Behind the chest cushion of a massage chair lies a base that slides up and down the chair's sloping post with its carriage. The carriage offers four M6 screws in a rectangle, 100 mm across the post and 80 mm along it, each through a 17 mm spacer washer on which the base stands. From the rectangle's centre, the cushion should reach at least 120 mm up and down and 90 mm to each side. At the top of its travel the cushion's upper end passes over the face rest's hub with about 2 mm to spare, so no fixing may hang below the base. The client leans on it with 300 N, at worst all at one end. Foam is glued to its face, and the cover is stapled to its back. Yearly quantity: 3,000.

Nothing may project at the back, so the fixings go in from the front. Four 8 mm through holes take drive-in tee nuts, whose flanges lie under the foam.

The board is 9 mm birch plywood, routed to an oblong of 300 x 212 mm with gently bowed ends and corners of about 60 mm radius. The lower end is 155 mm from the centre of the screws and the upper end 145 mm.

The worst case is the full 300 N at the lower end, 115 mm beyond the nearer screws. That is 35 Nm across 212 mm of board less two holes: 35,000 / (196 x 9² / 6) = 13 MPa, which birch plywood bears easily.

Plywood also holds the cover's staples. The back edge has a 6 mm radius, so the cover turns round it without a hard crease.

CAD program (FreeCAD, mm):

```python
"""Chest board.

The origin is at the cushion's lower end, on the outside of the cover's back, 156 mm below the centre of the screws.
x points down the post, y across it, and z from the back to the foam.
"""

from math import cos, radians, sin
import FreeCAD as App
import Part
from FreeCAD import Vector

STRAP_HOLES = 100
CHEST_STRAPS = (-40, 40)
CHEST_TOE = 156
CHEST = ((500, 6), (61, 84), (175, 0), (61, 84))
CLOTH = 0.8
BACKING = 0.5
TEE_HOLE = 8
BOARD = 9
BOARD_AT, BOARD_R = CLOTH + BACKING, 6
SIDES = (-1, 1)  # across the post
holes = [(x - CHEST_TOE, side * STRAP_HOLES / 2) for x in CHEST_STRAPS for side in SIDES]


def arc_point(at, heading, radius, turn):
    """Point reached from at on a left-hand arc."""
    start, end = radians(heading), radians(heading + turn)
    return at + Vector(radius * (sin(end) - sin(start)), radius * (cos(start) - cos(end)), 0)


def across(point):
    """The same point on the other side of the post."""
    return Vector(point.x, -point.y, point.z)


def outline(rows, inset=0):
    # The two end arcs cross the centre line, the rest comes in pairs
    (size, turn), *flanks = rows
    toe, heading = Vector(-inset, 0, BOARD_AT), 90
    at = arc_point(toe, heading, size - inset, turn)
    heading += turn
    edges = [Part.Arc(across(at), toe, at).toShape()]
    for size, turn in flanks:
        if turn:
            radius = size - inset
            middle = arc_point(at, heading, radius, turn / 2)
            end = arc_point(at, heading, radius, turn)
            edge = Part.Arc(at, middle, end).toShape()
            opposite = Part.Arc(across(end), across(middle), across(at)).toShape()
        else:
            end = at + Vector(size * cos(radians(heading)), size * sin(radians(heading)), 0)
            edge = Part.LineSegment(at, end).toShape()
            opposite = Part.LineSegment(across(end), across(at)).toShape()
        edges = [opposite, *edges, edge]
        at = end
        heading += turn
    radius, turn = at.y / abs(cos(radians(heading))), 270 - heading
    end = arc_point(at, heading, radius, turn)
    return Part.Wire([*edges, Part.Arc(at, end, across(at)).toShape()])


rows = CHEST
thick = BOARD

board = Part.Face(outline(rows, CLOTH)).extrude(Vector(0, 0, thick))
back_edges = [edge for edge in board.Edges if edge.BoundBox.ZMax < BOARD_AT + 0.01]
board = board.makeFillet(BOARD_R, back_edges)

result = board.cut([Part.makeCylinder(TEE_HOLE / 2, thick, Vector(x, y, BOARD_AT)) for x, y in holes])
Part.show(result)
```
